- Stiffens the free outer edge of a drive pedestal's base plate and holds the front corner of a sheet guard.
- The base plate is 9.5 mm thick, with its top 140 mm above the floor. Its straight edge runs from y -80 to y 540.
- Jack studs near that edge carry the base at y 25 and y 480.
- Between them a gearbox's reaction presses with up to 2.0 kN vertically, about 60 mm inside the edge.
- The guard's M6 screw sits at y 20, 385 mm above the floor, and enters square to the edge. Allow a 100 N push there.
- Keep 40 mm above the floor free for cleaning.
- One per machine, 20 a year.

A flat plate bends easily at a free edge, so I stand a strip on edge against it. The strip is 85 mm high and 6.35 thick, in S235, welded along the base's whole 620 mm. Taken alone over the 455 mm between jacks, it sees 2.0 kN x 455 / 4 = 228 N m, or 30 MPa.

It rises 9.5 mm above the base and hangs 66 below, which leaves 64 mm to the floor.

The guard's corner needs a post, so I let one grow from the same plate: 30 mm wide, up to 400 mm, with an M6 thread at 385. A 100 N push bends it over 235 mm to about 117 MPa, which S235 bears. One laser-cut piece thus does both jobs and saves a bracket.

The model, in CadQuery:

```python
"""Pedestal skirt. Stiffens the base's outer edge; its upright holds the guard's front corner.

Drawn lying flat: x here is the brief's y, y here is the height above the floor, and z is the thickness.
"""

import cadquery as cq

T6 = 6.35
T10 = 9.53
BASE_Y = (-80, 540)
BASE_TOP = 140
SKIRT_H = 85
GUARD_STAY_Y, GUARD_STAY_W, GUARD_STAY_Z = 20, 30, 385


def span(u0, u1, v0, v1):
    return (
        cq.Workplane("XY")
        .center((u0 + u1) / 2, (v0 + v1) / 2)
        .rect(abs(u1 - u0), abs(v1 - v0))
        .extrude(T6)
    )


def holes(d, places):
    return cq.Workplane("XY").pushPoints(places).circle(d / 2).extrude(T6)


skirt = (
    span(*BASE_Y, BASE_TOP + T10 - SKIRT_H, BASE_TOP + T10)
    .union(span(GUARD_STAY_Y - GUARD_STAY_W / 2, GUARD_STAY_Y + GUARD_STAY_W / 2, BASE_TOP, GUARD_STAY_Z + GUARD_STAY_W / 2))
    .cut(holes(6, [(GUARD_STAY_Y, GUARD_STAY_Z)]))  # M6
)

result = skirt
```
